Behind the back wall of a robot vacuum's station, a duct carries dust, hair and grit from a lower port up to the bag. This piece is one half of that duct; 60,000 halves are needed a year.

Requirements, from the midpoint between the ports on the wall's rear face:
- The ports lie 90.5 mm below and above. Each has a spigot 5 mm long, 25.6 wide and 19.6 high outside, with corners of 4.8 and a bore of 22 × 16.
- A partition stands 18.7 mm to one side, and a circuit board begins 24.5 mm to the other.
- The passage must nowhere be tighter than the ports.
- Suction inside reaches 14 kPa if the path blocks.
- The joint between the halves must be airtight for life.

A passage with two bends can't be drawn off a core in one piece, so the duct is split down its middle and welded. Both halves come from one injection mould in ABS. On one side of the middle each has a tongue 1 mm high, on the other a rebate 1.1 deep. Turned face to face, each tongue finds the other's rebate. Beside the tongues the halves meet flat, on a land 0.95 mm wide without an energy director, so an ultrasonic weld would not be reliably airtight. They are welded with ABS solvent cement, laid without a break along both edges of the passage from mouth to mouth.

The inside is 25.8 × 19.8 mm at the joint, which slips over the spigots with 0.1 a side and stays wider than their 22 × 16 bore. The one edge that faces the flow is the rim of the upper spigot, 1.8 mm thick.

The slip fit alone leaks. The duct's inside corners are square and the spigots' are rounded to 4.8, which leaves a gap of about 2 mm at each corner, and the duct's ends stand 0.2 mm off the wall. So the duct is glued on: a 3 mm bead of two-part methacrylate adhesive, which bonds ABS and fills gaps of this size, is laid all round the foot of each spigot. The duct's ends are pushed into it and held until it sets, which seals them to the wall.

The bends follow a middle radius of 14 mm, so the outer wall turns the dust on a radius of nearly 24. Walls are 1.8 mm. The finished duct reaches 14.7 mm to either side, clear of partition and board, and stands about 36 mm off the wall.

The part in CadQuery (millimetres):

```python
"""Dust duct half. Two are welded face to face, on Z = 0.

X points away from the wall, whose rear face is at X = 81, and Y runs from port to port.
The midpoint between the ports is at (81, 0, 0)."""

import cadquery as cq

DRAFT = 0.6
SHELL_WALL = 3
BACK = 78  # X of the back wall's front face
MOUNT = BACK + SHELL_WALL
DUST_Z = (69, 250)
DUST_BORE = (22, 16)

BEND = 14  # radius of the duct's centreline at its two corners
reach = (DUST_Z[1] - DUST_Z[0]) / 2
x = MOUNT + 24


def duct_path(inset):
    """A U in X and Y, with Y = 0 midway between the two dust ports."""
    high = DUST_BORE[1] / 2 + 3.7 - inset
    x0 = MOUNT - inset
    outer, inner = BEND + high, BEND - high
    return (
        cq.Workplane("XY")
        .moveTo(x0, -reach - high)
        .lineTo(x - BEND, -reach - high)
        .tangentArcPoint((outer, outer))
        .lineTo(x + high, reach - BEND)
        .tangentArcPoint((-outer, outer))
        .lineTo(x0, reach + high)
        .lineTo(x0, reach - high)
        .lineTo(x - BEND, reach - high)
        .tangentArcPoint((inner, -inner))
        .lineTo(x - high, BEND - reach)
        .tangentArcPoint((-inner, -inner))
        .lineTo(x0, high - reach)
        .close()
    )


def elbow(inner, outer, x0, y0):
    """An L around the corner at +Y, between two radii, that ends at x0 and y0."""
    cx, cy = x - BEND, reach - BEND
    return (
        cq.Workplane("XY")
        .moveTo(x0, cy + outer)
        .lineTo(cx, cy + outer)
        .tangentArcPoint((outer, -outer))
        .lineTo(cx + outer, y0)
        .lineTo(cx + inner, y0)
        .lineTo(cx + inner, cy)
        .tangentArcPoint((-inner, inner))
        .lineTo(x0, cy + inner)
        .close()
    )


deep = DUST_BORE[0] / 2 + 3.7
outside = BEND + DUST_BORE[1] / 2 + 3.7  # corner radii of the duct's outer faces
inside = BEND - DUST_BORE[1] / 2 - 3.7

duct = duct_path(0).extrude(deep, taper=DRAFT)
duct = duct.cut(duct_path(1.8).extrude(deep - 1.8, taper=DRAFT))

# the ends are sealed to the wall by a bead of adhesive
duct = duct.intersect(
    cq.Workplane("XY").center(MOUNT + 0.2 + 60, 0).rect(120, 400).extrude(deep, taper=DRAFT)
)

# each half's tongue lies in the other's rebate
duct = duct.union(elbow(outside - 1.8, outside - 1, MOUNT + 4, 0.2).extrude(-1, taper=3))
duct = duct.union(elbow(inside + 1, inside + 1.8, MOUNT + 4, 0.2).extrude(-1, taper=3))
rebate = elbow(inside + 0.95, outside - 0.95, MOUNT + 3.8, 0).extrude(1.1, taper=3)
duct = duct.cut(rebate.mirror("XZ"))

result = duct
```
